The child sets this toy bird's left wing by hand, and it should stay there. Sizes run from the pivot: y outward along the axis, x forward, z up.

- Pivot: a fixed round stem, 8.35 mm at its foot and 8.5 mm further out.
- Outer neighbour: a cap on the stem, 16 mm across, whose rim (13 mm inside) faces inward at y = 5.
- Inner neighbour: a flat pad of 12 mm at y = -0.15. On it lies a rubber ring, 8.5 mm inside with 1.5 mm cord, which should be squeezed to 1.2 mm.
- The body stays inside y = 0, apart from a stop lug 2.5 mm wide, from z = -12.5 to -17.5, that rises to y = 1.15.
- Travel: 5 degrees down to 30 degrees up at the rear.
- A child may force the tip past either stop with 30 N.
- 100,000 a year, indoors; it should show separate feathers.

Friction and both stops can be moulded into one piece of ABS, drawn along the pivot.

The hub's inner face lies at y = 1.05, so the rubber ring is squeezed to 1.2 mm between it and the pad. The squeeze pushes the wing's shoulder, flat at y = 5, against the cap. The bore is 8.7 mm at its mouth and runs free on the stem.

Two stops under the wing straddle the lug and meet it at -5 and 30 degrees. The tip is 41.6 mm from the pivot, so 30 N there puts 83 N on a stop 15 mm out. The faces overlap by 5 x 1.05 mm, which gives 16 MPa.

The blade is 2.8 mm thick at the base, hollowed 1.4 mm from below inside a 1.4 mm rim, so it stays light. Three domed feathers rise from it, the highest to y = 4.5, and stiffen it. A notched rear edge sets their tips apart.

The hollow rises under the feathers and the shoulder and leaves about 1.4 to 1.7 mm, so that the wing cools evenly. Under a flat roof the wall would be 1.4 mm between the feathers but 3.1 mm in the highest, and about as much at the shoulder's edge. There it would take some five times as long to set, and the outer face could sink.

The stops reach up to this roof. Solid blocks 2.5 mm thick would still let the face above them sink, so each stop is a 1 mm wall, 5 mm long, that meets the lug. Behind it, on the side away from the lug, stand two 1 mm ribs, 1.5 mm apart and 6 mm long, or up to the rim where that is nearer. The 83 N act up to 2.5 mm below the roof and bend wall and ribs with 15 MPa at most. Their moment, some 210 N mm, also bends the roof, with about 30 MPa. Ribs of 4 mm would make that about 40 MPa, at which ABS yields.

CAD program (CadQuery, mm):

```python
"""Left wing."""

import math
import cadquery as cq

DRAFT = 0.6
TAPER = math.tan(math.radians(DRAFT))
WING_RANGE = (-5, 30)
WING = [(-0.4, 12.8), (-8.1, 11), (-12.7, 6.7), (-15.4, 1.6), (-19, 0.3), (-20.6, -2.1), (-18.2, -4.8), (-15.2, -7), (-20, -9.4), (-25.4, -11.6), (-27.5, -15.4),
        (-25.7, -17.9), (-21.2, -18.3), (-17.9, -19.1), (-23.7, -22.5), (-29.6, -24.9), (-30.7, -27.6), (-27, -31.6), (-22.2, -33.2), (-13.4, -33), (-3.4, -30.7),
        (5.6, -27), (12.2, -22.4), (14.4, -13.4), (14.2, -3.6), (11.9, 4.7), (7.3, 10.1)]
FEATHERS = [([(-7, 4), (-12, 2.4), (-15.2, -0.6), (-18, -1.9), (-16.4, -3.9), (-12, -5.2), (-6, -3)], (-11, -1.5), 3.7),
            ([(-3, -3), (-12, -7.4), (-19, -11), (-24, -13.2), (-25.2, -15.8), (-21, -16.4), (-14, -16.4), (-7, -13), (-2, -8)], (-12, -11.5), 4.2),
            ([(10.5, 2), (12.3, -6), (12.3, -14.5), (10.4, -21.2), (4.5, -25.3), (-4, -28.8), (-13.6, -31), (-21.8, -31.2), (-25.8, -29.8), (-27.8, -27), (-22.6, -24.2),
              (-15, -19.6), (-8, -14.6), (-2, -7.5), (3.5, 0)], (0, -20), 4.5)]  # outline, summit, height
WING_T, WING_HOLLOW, WING_RIM, SHOULDER_R, SHOULDER_H = 2.8, 1.4, 1.4, 11, 5
CAP_D = 16
STEM_D = 8.4
HUB_D = 12
PAD_GAP = 0.15
STOP_BELOW = (-17.5, -12.5)
STOP_W = 2.5
STOP_T, STOP_RIB_L = 1, 6  # the stops' walls and ribs
RING_SQUEEZED = 1.2


def cone(y, d, length, end=None):
    """A round boss or pin along y that starts at d and narrows by the draft, or runs to the diameter end."""
    end = d - 2 * TAPER * length if end is None else end
    return cq.Solid.makeCone(d / 2, end / 2, length, cq.Vector(0, y, 0), cq.Vector(0, 1, 0))


def rib(x, z, length, width, y0, y1):
    """A block along y, centred on x and z, that is length by width at y0 and widens by the draft."""
    wider = 2 * TAPER * (y1 - y0)
    return (
        cq.Workplane("XZ", origin=(x, y0, z))
        .rect(length, width)
        .workplane(offset=y0 - y1)
        .rect(length + wider, width + wider)
        .loft(ruled=True)
    )


def about(middle, size):
    return middle - size / 2, middle + size / 2


def outward(points):
    """The outward normal at each point of a closed outline."""
    hand = math.copysign(1, sum(a[0] * b[1] - a[1] * b[0] for a, b in zip(points, points[1:] + points[:1])))
    steps = [(b[0] - a[0], b[1] - a[1]) for a, b in zip(points[-1:] + points, points[1:] + points[:1])]
    return [(hand * dz / math.hypot(dx, dz), -hand * dx / math.hypot(dx, dz)) for dx, dz in steps]


def grown(points, by):
    return [(x + by * u, z + by * v) for (x, z), (u, v) in zip(points, outward(points))]


def shrunk(points, summit):
    u, v = summit
    return [(u + (x - u) * 0.45, v + (z - v) * 0.45) for x, z in points]


def loop(points, y):
    """A smooth closed wire through the points (x, z) at height y."""
    edge = cq.Edge.makeSpline([cq.Vector(x, y, z) for x, z in points], periodic=True, parameters=list(range(len(points) + 1)))
    return cq.Wire.assembleEdges([edge])


def slab(points, y0, y1):
    """A smooth outline drawn along y."""
    return cq.Solid.extrudeLinear(cq.Face.makeFromWires(loop(points, y0)), cq.Vector(0, y1 - y0, 0))


def pillow(rim, crown, height, roundness, foot=0.0):
    """A smooth solid along y, from the outline rim (x, z) at foot to the flat outline crown (x, z) at height."""
    def bend(t):
        return 0.03 * t + 0.97 * (1 - math.sqrt(1 - (roundness * t) ** 2)) / (1 - math.sqrt(1 - roundness ** 2))
    wires = []
    for step in range(8):
        t = math.sin(step / 7 * math.asin(roundness)) / roundness
        ring = [(x + (p - x) * bend(t), z + (q - z) * bend(t)) for (x, z), (p, q) in zip(rim, crown)]
        wires.append(loop(ring, foot + t * (height - foot)))
    return cq.Solid.makeLoft(wires)


def circle_points(r):
    return [(r * math.cos(math.radians(turn)), r * math.sin(math.radians(turn))) for turn in range(0, 360, 30)]


def wing_room():
    """The room under the wing. It rises under feathers and shoulder, and leaves the two stops: each a wall with two ribs behind it."""
    skin, near, length = WING_T - WING_HOLLOW, (STOP_W + STOP_T) / 2, STOP_RIB_L + STOP_T / 2
    room = cq.Workplane(obj=slab(grown(WING, -WING_RIM), -1, WING_HOLLOW))
    room = room.union(cone(1, 2 * SHOULDER_R - 1.4, SHOULDER_H - 2.7, CAP_D + 1.2))
    for outline, summit, height in FEATHERS:
        core = grown(outline, -0.8)  # keeps the wall's thickness on the feather's flanks
        room = room.union(pillow(core, shrunk(core, summit), height - skin, 0.9, WING_T - 0.7 - skin))
    middle = sum(STOP_BELOW) / 2
    for turn, hand in zip(WING_RANGE, (-1, 1)):
        stop = rib(hand * near, middle, STOP_T, STOP_BELOW[1] - STOP_BELOW[0], 0.1, SHOULDER_H)
        for z in about(middle, STOP_T + 1.5):
            stop = stop.union(rib(hand * (near + length / 2), z, length, STOP_T, 0.1, SHOULDER_H))
        room = room.cut(stop.rotate((0, 0, 0), (0, 1, 0), -turn))
    return room


def make_left_wing():
    wing = cq.Workplane(obj=pillow(WING, grown(WING, -0.9), WING_T, 0.95))
    for outline, summit, height in FEATHERS:
        wing = wing.union(pillow(outline, shrunk(outline, summit), height, 0.9, WING_T - 0.7))
    wing = wing.union(pillow(circle_points(SHOULDER_R), circle_points(CAP_D / 2 + 0.3), SHOULDER_H, 0.9, WING_T - 0.6))
    # Underside: hollow with the two stops, and hub
    return (
        wing.cut(wing_room())
        .union(cone(RING_SQUEEZED - PAD_GAP, HUB_D - 0.1, 3, HUB_D))
        .cut(cone(0, STEM_D + 0.32, 6))
    )


result = make_left_wing()
```
